This beam joins the front and rear corner castings of a spraying drone, 550 mm apart, and takes 165 N m of vertical bending while power leads run inside it. Measured from its rear end and mid-height, M6 bolts cross it 12 mm (18 up) and 29 mm (18 down) from each end, through 44 mm stubs made to suit; M4 screws enter the top, 30 mm up, at 119 and 223 on the centre line and at 321 and 335, 7 inward; the outer face, 15 mm out, at 141.3 (+6.6), 144.7 (-11.1), 177 (+7 and -23), 453.3 (+10.4) and 458 (-7); and the inner face, 15 mm in, at 53.8 (+9.1), 59.1 (-18.4), 100.9 (+18.2) and 106.3 (-9.3). There is 40 mm of room below mid-height; it meets rain and farm chemicals, and 20,000 are needed a year.

Fittings on three faces and leads inside call for a closed box; an open channel would twist. I take 60 x 30 x 2 mm extruded 6063-T6, sawn to 550 mm, so the only shaping is drilling in a jig. Anodising protects it from chemicals.

The weakest section near mid-span is at a 6 mm hole in the top wall, where about 4,780 mm³ of section modulus is left: 165 N m / 4,780 mm³ = 35 MPa. The alloy yields at 170 MPa or more.

A 2 mm wall is too thin to hold an M4 thread, so each M4 point is a 6 mm hole for a blind rivet nut, with a 7 mm recess 0.5 mm deep that lets its head lie flush under the fitting. The M6 bolts get 6.2 mm holes through both walls. That play lets the frame be aligned while the adhesive on the stubs is still wet.

CAD program (FreeCAD, mm):

```python
"""Side beam right. X runs forward from the beam's mid-length, so its rear end is at -275; Y points inward, and Z up from mid-height."""

import FreeCAD as App
import Part
from FreeCAD import Vector

DECK_Z, DECK_SLOPE = 389, 11
BEAM_W, BEAM_H, BEAM_WALL, BEAM_Y = 30, 60, 2, 150
FRONT, REAR = 1, -1
HINGE_X = {FRONT: 357, REAR: -293}  # along the deck
CANT = {FRONT: -4, REAR: 0}  # the front pins lean back, so that those arms fold under the rear ones
BEAM_SETBACK = 50
STUB_BOLTS = ((12, 18), (29, -18))
FRAME_HOLE = 6.2  # the stubs are bedded in epoxy, and their M6 bolts are tightened once it has set
REST_X = {FRONT: 139, REAR: 189}
REST_SCREWS = (30, 48)
BATTERY_X = -160
UP = Vector(0, 0, 1)
INWARD = Vector(0, 1, 0)
OUTWARD = Vector(0, -1, 0)


def drilled(places, d, depth):
    """Tools for holes that go into the beam from each place (point, direction out of the face)."""
    return [Part.makeCylinder(d / 2, depth + 0.5, point + out * 0.5, out * -1) for point, out in places]


def turned(angle, x, z):
    """The point (x, z), turned about Y."""
    return App.Rotation(Vector(0, 1, 0), angle).multVec(Vector(x, 0, z))


SIDE_LENGTH = HINGE_X[FRONT] - HINGE_X[REAR] - 2 * BEAM_SETBACK
SIDE_MIDDLE = (HINGE_X[FRONT] + HINGE_X[REAR]) / 2
OUTER_Y, INNER_Y = -BEAM_W / 2, BEAM_W / 2


def stub_bolts(end):
    return [(Vector(HINGE_X[end] - end * (BEAM_SETBACK + x) - SIDE_MIDDLE, OUTER_Y, z), OUTWARD) for x, z in STUB_BOLTS]


def rest_nuts(end):
    """On the side beam's outer face under the folded tube."""
    hinge = Vector(HINGE_X[end] - SIDE_MIDDLE, OUTER_Y, 0)
    return [(hinge + turned(CANT[end] - DECK_SLOPE, -end * REST_X[end], end * z), OUTWARD) for z in REST_SCREWS]


CELL = (20, -143)  # under the tank's foot
CELL_SCREWS = (58, 72)
SADDLE_X = -72
SADDLE_SCREWS = (-52, 52)
GUIDE_SCREWS = [(x, z) for x in (-24, 24) for z in (406, 434)]
COUPLER_X, COUPLER_Z = -76, -8
COUPLER_SCREWS = [(10, z) for z in (-15, 15)]


def side_beam_nuts():
    rests = rest_nuts(FRONT) + rest_nuts(REAR)
    cells = [(Vector(CELL[0] + x - SIDE_MIDDLE, CELL[1] + BEAM_Y, BEAM_H / 2), UP) for x in CELL_SCREWS]
    saddles = [(Vector(SADDLE_X + x - SIDE_MIDDLE, 0, BEAM_H / 2), UP) for x in SADDLE_SCREWS]
    guides = [(turned(-DECK_SLOPE, BATTERY_X + x, z - DECK_Z) + Vector(-SIDE_MIDDLE, INNER_Y, 0), INWARD) for x, z in GUIDE_SCREWS]
    couplers = [(Vector(COUPLER_X + x - SIDE_MIDDLE, OUTER_Y, COUPLER_Z + z), OUTWARD) for x, z in COUPLER_SCREWS]
    return rests + cells + saddles + guides + couplers


RIVET_NUT_HOLE = 6
RIVET_NUT_HEAD = (7, 0.5)


def side_beam_holes():
    bolts, nuts = stub_bolts(FRONT) + stub_bolts(REAR), side_beam_nuts()
    return drilled(bolts, FRAME_HOLE, BEAM_W + 2) + drilled(nuts, RIVET_NUT_HOLE, 5) + drilled(nuts, *RIVET_NUT_HEAD)


def bar(length, width, height):
    """A box about the origin."""
    return Part.makeBox(length, width, height, Vector(-length / 2, -width / 2, -height / 2))


def box_beam(length, holes):
    beam = bar(length, BEAM_W, BEAM_H).cut(bar(length, BEAM_W - 2 * BEAM_WALL, BEAM_H - 2 * BEAM_WALL))
    return beam.cut(holes).removeSplitter()


result = box_beam(SIDE_LENGTH, side_beam_holes())
Part.show(result)
```
